A rubber-treaded wheel, 240 mm in diameter and 110 mm wide, spins at 3,700 rpm in a ball launcher. We need the curved wall that keeps hands, hair and sleeves off its rim. It stands on a 3 mm steel disc whose round edge has a 140 mm radius about the wheel's axis. The wheel begins 12.5 mm from the disc. A removable lid lies 165 mm from the disc and is screwed to three 10 mm steel posts, 133.5 mm from the axis, which the wall carries. The lid's round edge, also of 140 mm radius, has four notches, 12 mm wide and 8 mm deep, 75 degrees apart and even about the middle of the wall. Toward the ball the guard is open, beyond a line 72 mm from the axis. A person may lean on it with 200 N. Annual quantity is 200; the setting is indoors.

A plain strip, rolled, is all that this needs. I cut it from 1.5 mm DC01, which rolls and welds easily, and bend it to an outside radius of 140 mm, flush with the disc. It leaves 18.5 mm round the wheel. Cut off at 72 mm, the arc spans 242 degrees, so the flat strip is about 588 mm long and 165 mm wide.

On its own, sheet this thin would give way under a leaning hand. One edge is welded to the disc and the other is held by the lid through the posts, so the finished guard is a closed drum with a mouth.

The wall's edge at the lid is plain, although the lid has four notches. Notches of the same size in the wall, meeting the lid's own, would open each corner by about 12 x 10 mm, only 43 mm from the tread, where ISO 13857 asks for 80 mm, so a slim finger could reach the spinning wheel. Against the plain edge the lid's notches open only 12 x 6.5 mm, which calls for 20 mm and has over 42 mm. The piece is too large to tumble. Its edges are brushed to a 0.3 mm break while it is still flat, which is easier than inside a curve, and it is coated after welding.

The part in CadQuery (millimetres):

```python
"""Guard band."""

import math
import cadquery as cq

SHEET = 1.5
EDGE_BREAK = 0.3  # cut edges of pieces that are too large to tumble are broken by brushing

GUARD_R = 140
GUARD_W = 165
GUARD_EDGE = 72
GUARD_OPENING = math.degrees(math.asin(GUARD_EDGE / GUARD_R))


def break_edges(sheet, t, size):
    """Breaks the cut edges of a sheet piece on both faces."""
    return sheet.edges().filter(lambda edge: not math.isclose(edge.Length(), t, abs_tol=0.01)).chamfer(size)


part = (
    cq.Workplane("XZ")
    .moveTo(GUARD_R - SHEET, 0)
    .rect(SHEET, GUARD_W, centered=False)
    .revolve(180 + 2 * GUARD_OPENING, (0, 0, 0), (0, 1, 0))  # plain at the lid: notches there would let a finger reach the wheel
    .rotate((0, 0, 0), (0, 0, 1), -GUARD_OPENING)
)

result = break_edges(part, SHEET, EDGE_BREAK)
```
